- Guards the hand-worked mechanism on the front of a switch; IP20 toward the operator.
- Datum: x from the cover's middle, y forward from the casing's face, z up from the feet.
- Casing: M6 threads at x ±176.5, z 55 and 259.
- Control plate, 110 × 100: centred at x 0, z 186, its face at y 111.8. A field of 102 × 88 must show. Its wing shuts the handle's slot from behind at y 78.7, from z 150 to 274.5.
- Handle: 17 wide at x 79, pivoted at y 58, z 68. At rest it reaches z 270 and y 118; it is pulled 50° forward by its upper end.
- Terminal racks: 298 wide, out to y 28, rising through the top.
- Pole shaft: 20 mm, on the casing's face at z 178, leaving to the left.
- Openings: 52 × 188 at x -97, z 166.5; 32 mm round for a lock at x -33, z 258; 19 × 8 for a counter at x 24, z 23.5; 6 mm round for a pin at x -59, z 244. A blanking plate welded on behind shuts the first, and snap-in blanks shut those for lock and counter.
- 2000 a year.

This is a large, thin shell with many openings, so I mould it in flame-retardant polycarbonate, which is tough enough for knocks.

The control plate sets the depth: 111.8 + 0.2 of play + 3 of skin puts the face at 115 mm. The walls lean at least 1° to release from so deep a mould. Ribs 8 mm high stiffen the face. They are 1.6 thick, about half the skin, to limit sink marks in front.

The handle lies almost flush, so a dish 48 mm across and 15 deep lets fingers grip the sides of its upper end. Its slot is 20 wide at the face and 18.7 at the back, which still leaves over 0.8 mm each side. Walls line the slot. Above z 150 they reach 36 mm back from the face, and there keep fingers from reaching sideways into the mechanism.

Polycarbonate creeps under a tight screw. The four fixing holes are therefore 9 mm, for brass sleeves that take the clamping force. The racks' and shaft's openings start at the rim, so the cover goes on straight from the front.

The part in CadQuery (millimetres):

```python
"""Front cover. Here x runs from the casing's middle, so the cover's middle is at x 57.5, and y runs backward, so the face is at y -115."""

import math
import cadquery as cq

BOTH, DRAFT = (-1, 1), 0.5
SHUT_OFF = 3  # draft of an edge along which the halves of a mould shut on each other
POLE_PITCH = 115
POLES = [(k - 1.5) * POLE_PITCH for k in range(4)]  # N, L1, L2, L3
MID = POLES[2]  # middle of the front cover and the mechanism
CASE_HALF = 243
FACE, SKIN, COVER_DRAFT = -115, 3, 1
COVER_RIB, COVER_RIB_H, COVER_RIBS_X, COVER_RIBS_Z, SNAP_LEG, ROOT_R = 1.6, 8, (-84, 183), (45, 290), 9, 0.8
COVER_HALF, COVER_BOTTOM, COVER_TOP, COVER_RISE = 163.5, 4, 350, 6
COVER_SCREWS = [(MID + s * 176.5, z) for s in BOTH for z in (55, 259)]
RIGHT_FLANGE = (8, 298)
LIMITER_D = 9  # brass sleeves take the cover screws' force, under which the flanges would creep
NAME_Z, NAME_W, NAME_H = 312, 173, 33
BLANK_X, BLANK_Z, BLANK_W, BLANK_H, BLANK_PEGS = -39.5, 166.5, 52, 188, 201
BLANK_BEADS = 206
PIN_HOLE = (-1.5, 244)
RATING_X, RATING_Z, RATING_W, RATING_H = 183.5, 122.5, 49, 187
LOCK_X, LOCK_Z, LOCK_D = 24.5, 258, 38
COUNTER_X, COUNTER_Z, COUNTER_W, COUNTER_H = 81.5, 23.5, 25, 13
SLOT_X, SLOT_W, SLOT_BOTTOM, SLOT_STEP, SLOT_TOP, SLOT_LIP, SLOT_BACK = 136.5, 20, 19, 150, 271.5, -101, -79
DISH_Z, DISH_D, DISH_DEPTH = 246, 48, 15
PANEL_Z = 186
PANEL_W = 102
PANEL_H = 88
FLANGE = (40, 275)
SHAFT_GAP = 12
RACK_W = 149
RACK_FRONT = -28
RACK_GAP, RACK_GAP_FRONT = RACK_W + 2, RACK_FRONT - 0.5  # their opening in the front cover: half its width at the rim, and its end
SHAFT = 178


def rect(x0, x1, z0, z1, radius=0):
    sketch = cq.Sketch().push([((x0 + x1) / 2, (z0 + z1) / 2)]).rect(x1 - x0, z1 - z0).reset()
    return sketch.vertices().fillet(radius).reset() if radius else sketch


def field(x, z, wide, high, radius=0):
    return rect(x - wide / 2, x + wide / 2, z - high / 2, z + high / 2, radius)


def front(y):
    """The plane of the front view (x, z) at this depth. Extrusions go toward the front, negative ones toward the back."""
    return cq.Workplane("XZ", origin=(0, y, 0))


grow = -FACE * math.tan(math.radians(COVER_DRAFT))
left, right, bottom, top, inside = MID - COVER_HALF - grow, MID + COVER_HALF + grow, COVER_BOTTOM - grow, COVER_TOP + COVER_RISE, FACE + SKIN
ball = (DISH_D**2 / 4 + DISH_DEPTH**2) / (2 * DISH_DEPTH)
slot = (SLOT_X - SLOT_W / 2, SLOT_X + SLOT_W / 2)

cover = (
    front(0)
    .placeSketch(
        rect(left, right, bottom, top, 3),
        rect(left + grow, right - grow, COVER_BOTTOM, COVER_TOP, 3).moved(cq.Location((0, 0, -FACE))),
    )
    .loft(ruled=True)
    .faces("<Y").edges().fillet(1.5)
)
flanges = (
    front(0)
    .placeSketch(
        rect(COVER_SCREWS[0][0] - 9, left + SKIN, *FLANGE, 2),
        rect(right - SKIN, CASE_HALF - 7, *RIGHT_FLANGE, 2),
    )
    .extrude(SKIN, taper=COVER_DRAFT)
)
cover = (
    cover.union(flanges)
    .edges(
        cq.selectors.NearestToPointSelector((left, -SKIN, sum(FLANGE) / 2))
        + cq.selectors.NearestToPointSelector((right, -SKIN, sum(RIGHT_FLANGE) / 2))
    )
    .fillet(ROOT_R)
)
cover = cover.union(front(0).pushPoints(COVER_SCREWS[2:]).circle(7).extrude(SKIN, taper=COVER_DRAFT))
cavity = (
    front(0)
    .placeSketch(
        rect(left + SKIN, right - SKIN, bottom + SKIN, top - SKIN, 1.5),
        rect(left + SKIN + grow, right - SKIN - grow, bottom + SKIN + grow, COVER_TOP - SKIN, 1.5).moved(cq.Location((0, 0, -inside))),
    )
    .loft(ruled=True)
)
cover = cover.cut(cavity)

# walls of the handle's trough
trough = (
    front(inside)
    .placeSketch(rect(slot[0] - 2, slot[1] + 2, SLOT_BOTTOM - 2, SLOT_TOP + 2))
    .extrude(inside - SLOT_BACK, taper=COVER_DRAFT)
)
# in the side view: below their step, the walls of the handle's trough end at the lip
low, lean = SLOT_BOTTOM - 5, (SLOT_BACK - SLOT_LIP) * math.tan(math.radians(SHUT_OFF))
trough_relief = (
    cq.Workplane("YZ", origin=(slot[0] - SKIN, 0, 0))
    .polyline([(SLOT_LIP, low), (SLOT_LIP, SLOT_STEP), (SLOT_BACK, SLOT_STEP + lean), (SLOT_BACK, low)])
    .close()
    .extrude(SLOT_W + 2 * SKIN)
)
cover = (
    cover.union(trough)
    .cut(trough_relief)
    .edges(cq.selectors.BoxSelector((left, inside - 0.01, bottom), (right, inside + 0.01, top)))
    .fillet(ROOT_R)
)

# ribs behind the face, and lugs that the blanks snap over
cover = (
    cover
    .union(
        front(inside).pushPoints([(MID, z) for z in COVER_RIBS_Z])
        .rect(2 * COVER_HALF - SKIN, COVER_RIB).extrude(-COVER_RIB_H, taper=DRAFT)
    )
    .union(
        front(inside).pushPoints([(x, (COVER_BOTTOM + COVER_TOP) / 2) for x in COVER_RIBS_X])
        .rect(COVER_RIB, COVER_TOP - COVER_BOTTOM - 3).extrude(-COVER_RIB_H, taper=DRAFT)
    )
    .union(
        front(inside)
        .pushPoints([
            (x + s * (half + 1), z)
            for x, z, half in ((LOCK_X, LOCK_Z, LOCK_D / 2 - 3), (COUNTER_X, COUNTER_Z, COUNTER_W / 2 - 3))
            for s in BOTH
        ])
        .rect(2, 7).extrude(inside - (FACE + 1.5 + SNAP_LEG), taper=DRAFT)
    )
)

# finger dish and slot of the handle
dish = cq.Workplane("ZX", origin=(SLOT_X, FACE + DISH_DEPTH - ball, DISH_Z))
cover = (
    cover
    .union(dish.sphere(ball + SKIN, angle1=math.degrees(math.asin((ball - DISH_DEPTH + 1) / (ball + SKIN)))))
    .cut(dish.sphere(ball))
    .cut(front(FACE).placeSketch(rect(*slot, SLOT_BOTTOM, SLOT_TOP)).extrude(FACE - SLOT_BACK, taper=COVER_DRAFT))
)

# windows, seats of the blanks and labels
cover = (
    cover
    .cut(
        front(FACE)
        .placeSketch(
            field(MID, PANEL_Z, PANEL_W, PANEL_H, 3),
            field(BLANK_X, BLANK_Z, BLANK_W, BLANK_H, 1),
            field(COUNTER_X, COUNTER_Z, COUNTER_W - 6, COUNTER_H - 5),
        )
        .extrude(-SKIN, taper=COVER_DRAFT)
    )
    .cut(front(FACE).moveTo(*PIN_HOLE).circle(3).extrude(-SKIN, taper=COVER_DRAFT))
    .cut(front(FACE).moveTo(LOCK_X, LOCK_Z).circle(LOCK_D / 2 - 3).extrude(-SKIN, taper=COVER_DRAFT))
    .cut(front(FACE).moveTo(LOCK_X, LOCK_Z).circle(LOCK_D / 2).extrude(-1.5, taper=COVER_DRAFT))
    .cut(
        front(FACE).placeSketch(field(COUNTER_X, COUNTER_Z, COUNTER_W, COUNTER_H, 1.5))
        .extrude(-1.5, taper=COVER_DRAFT)
    )
    .cut(
        front(FACE)
        .placeSketch(
            field(MID, NAME_Z, NAME_W + 1, NAME_H + 1, 4.5),
            field(RATING_X, RATING_Z, RATING_W + 1, RATING_H + 1, 2.5),
        )
        .extrude(-0.5)
    )
    .union(
        front(FACE).pushPoints([(BLANK_X - 9, BLANK_Z + s * BLANK_BEADS / 2) for s in BOTH])
        .rect(50, 1.5).extrude(0.4)
    )
    .union(
        front(inside).pushPoints([(BLANK_X, BLANK_Z + s * BLANK_PEGS / 2) for s in BOTH])
        .circle(1.9).extrude(-3)  # locate the blanking plate
    )
)

# openings for the terminal racks and the pole shaft
cover = (
    cover
    .cut(
        front(0).placeSketch(rect(MID - RACK_GAP, MID + RACK_GAP, top - 10, top + 5))
        .extrude(-RACK_GAP_FRONT, taper=SHUT_OFF)
    )
    .cut(
        front(0).placeSketch(rect(left - 25, left + 10, SHAFT - SHAFT_GAP, SHAFT + SHAFT_GAP))
        .extrude(SHAFT_GAP, taper=SHUT_OFF)
    )
    .cut(front(0).pushPoints(COVER_SCREWS).circle(LIMITER_D / 2).extrude(SKIN))
)

result = cover
```
